- Ties a dispensing robot's bed to its feet. One part serves front and rear; the front one is turned half round. The rear one also carries the bridge.
- Datum: plate centre; x across, y along; bed on top.
- Bed: M6 at x ±65.5, y −40 and 24; 5 mm pins at x ±65.5, y 0.
- Columns, from below: M6 at x ±220.5 and ±232.5, y ±34; 5 mm pins at x ±219.5, y ±49.5. The bridge is squared by swinging it about pin (−219.5, −49.5). Cable ways 16 x 44 at x ±226.5.
- Legs: M6 at x ±195, y 25. Deck posts: M6 at x ±90, y −40.
- Keep free: a 56.4 mm square motor at (0, 9); a block 20 wide sliding from y −23 to 35; front and rear, a tab 30 wide that hangs from the bed's end at y 44 to 54, as deep as the plate; at the rear, a cable bush 14 across at (24, 18).
- Shell: 477 inside; M4 into the ends at y ±47.
- Earth screw M4 at (−50, 45).
- Bed load up to 160 N. Dry, indoors. 1,000 a year.

Bed, bridge and posts all stand on this part's flat top, so it is milled from 12 mm 6061 plate. It is 476 x 110, which leaves 0.5 mm a side in the shell.

A notch 64 wide runs in from one edge to y −25. It clears the motor at the front and, by 2 mm, the sliding block at the rear, so one part does both jobs. The neck left is 30 x 12. With 80 N a side at the bed screws and the legs 129.5 mm further out, it sees 10.4 N m / 720 mm³ = 14 MPa.

The bed and post screws are sunk 6.5 mm from below. The bed's pins get one round hole and one slot. Of the column pins only the pivot has a 5 mm hole; the other three have 5.5 mm, which lets the bridge swing. Two 66 mm square windows take out about 0.27 kg.

The model, in CadQuery:

```python
"""Cross plate."""

import itertools
import cadquery as cq

PITCH = {3: 0.5, 4: 0.7, 5: 0.8, 6: 1.0, 8: 1.25}  # ISO metric coarse
CLEARANCE = {3: 3.4, 4: 4.5, 5: 5.5, 6: 6.6, 8: 9}
COUNTERBORE = {3: 6.5, 4: 8, 5: 9.5, 6: 11}
SUNK = {3: 3.5, 4: 4.5, 5: 5.5, 6: 6.5}  # depth of a counterbore
DOWEL_D = 5
DOWEL_SLOT = (6, 5.03)  # takes the second pin of a pair, and points at the first
DOWEL_FREE = 5.5  # for all foot dowels but one: the bridge is swung about that one until X is square to Y, then bolted
CORNER_R = 5.5  # milled inside corners
SHEET = 1.5
FIT = 0.5  # play a side between a bent, coated cover and what it slides over
BASE_W = 480
INSIDE = BASE_W / 2 - SHEET
INNER = INSIDE - FIT  # half the width of what goes into the shell
FRAME_EARTH_AT = (-50, 45)
CROSS_T, CROSS_NOTCH = 12, (64, 80)  # inner frame
LEG_X = 195
LEG_Y = 25
DECK_POST_X = 90
COLUMN_W = 27
COLUMN_D = 110
COLUMN_X = (BASE_W - COLUMN_W) / 2
COLUMN_WEB_Y = 34
FOOT_SCREW_X = 6
FOOT_DOWEL = (-7, 49.5)
BED_SCREW_Y = 65.5
BED_SCREW_X = (-40, 24)


def both(half, middle=0):
    return middle - half, middle + half


def grid(*axes):
    """Every point that the given values of x and y make."""
    return list(itertools.product(*[a if isinstance(a, (list, tuple)) else [a] for a in axes]))


FOOT_SCREWS = grid(both(FOOT_SCREW_X), both(COLUMN_WEB_Y))
COLUMN_SCREWS = [(side + x, y) for side in both(COLUMN_X) for x, y in FOOT_SCREWS]
COLUMN_DOWELS = grid(both(COLUMN_X + FOOT_DOWEL[0]), both(FOOT_DOWEL[1]))
CROSS_SCREWS, CROSS_DOWELS, CROSS_END_Y = grid(both(BED_SCREW_Y), BED_SCREW_X), grid(both(BED_SCREW_Y), 0), both(COLUMN_D / 2 - 8)

x, y = CROSS_NOTCH[0] / 2, COLUMN_D / 2
floor = y - CROSS_NOTCH[1]
sunk_screws = CROSS_SCREWS + grid(both(DECK_POST_X), BED_SCREW_X[0])

windows = (
    cq.Workplane("XY")
    .pushPoints(grid(both(140), 0))
    .rect(66, 66)
    .extrude(CROSS_T)
    .edges("|Z")
    .fillet(12)
)

# Threads at their major diameter; a blind one is drilled three pitches deeper.
end_taps = (
    cq.Workplane("YZ", origin=(INNER, 0, CROSS_T / 2))
    .pushPoints(grid(CROSS_END_Y, 0))
    .circle(4 / 2)
    .extrude(-8)
    .pushPoints(grid(CROSS_END_Y, 0))
    .circle((4 - PITCH[4]) / 2)
    .extrude(-(8 + 3 * PITCH[4]))
)

plate = (
    cq.Workplane("XY")
    .polyline([(INNER, -y), (INNER, y), (x, y), (x, floor), (-x, floor), (-x, y), (-INNER, y), (-INNER, -y)])
    .close()
    .extrude(CROSS_T)
    .edges("|Z")
    .edges(cq.selectors.BoxSelector((-x - 1, floor - 1, -1), (x + 1, floor + 1, CROSS_T + 1)))
    .fillet(CORNER_R)
    .cut(windows)
    # the cables' way into the columns
    .pushPoints(grid(both(COLUMN_X), 0))
    .slot2D(44, 16, 90)
    .cutBlind(CROSS_T)
    # screws, counterbored from below
    .pushPoints(sunk_screws)
    .circle(CLEARANCE[6] / 2)
    .cutBlind(CROSS_T)
    .pushPoints(sunk_screws)
    .circle(COUNTERBORE[6] / 2)
    .cutBlind(SUNK[6])
    .pushPoints(COLUMN_SCREWS + grid(both(LEG_X), LEG_Y))
    .circle(CLEARANCE[6] / 2)
    .cutBlind(CROSS_T)
    .pushPoints([FRAME_EARTH_AT])
    .circle(4 / 2)
    .cutBlind(CROSS_T)
    # a reamed hole for the first pin, and a slot for the second
    .pushPoints([CROSS_DOWELS[0], COLUMN_DOWELS[0]])
    .circle(DOWEL_D / 2)
    .cutBlind(CROSS_T)
    .pushPoints(CROSS_DOWELS[1:])
    .slot2D(*DOWEL_SLOT)
    .cutBlind(CROSS_T)
    .pushPoints(COLUMN_DOWELS[1:])
    .circle(DOWEL_FREE / 2)
    .cutBlind(CROSS_T)
    .cut(end_taps)
    .cut(end_taps.mirror("YZ", (0, 0, 0)))
)

result = plate
```
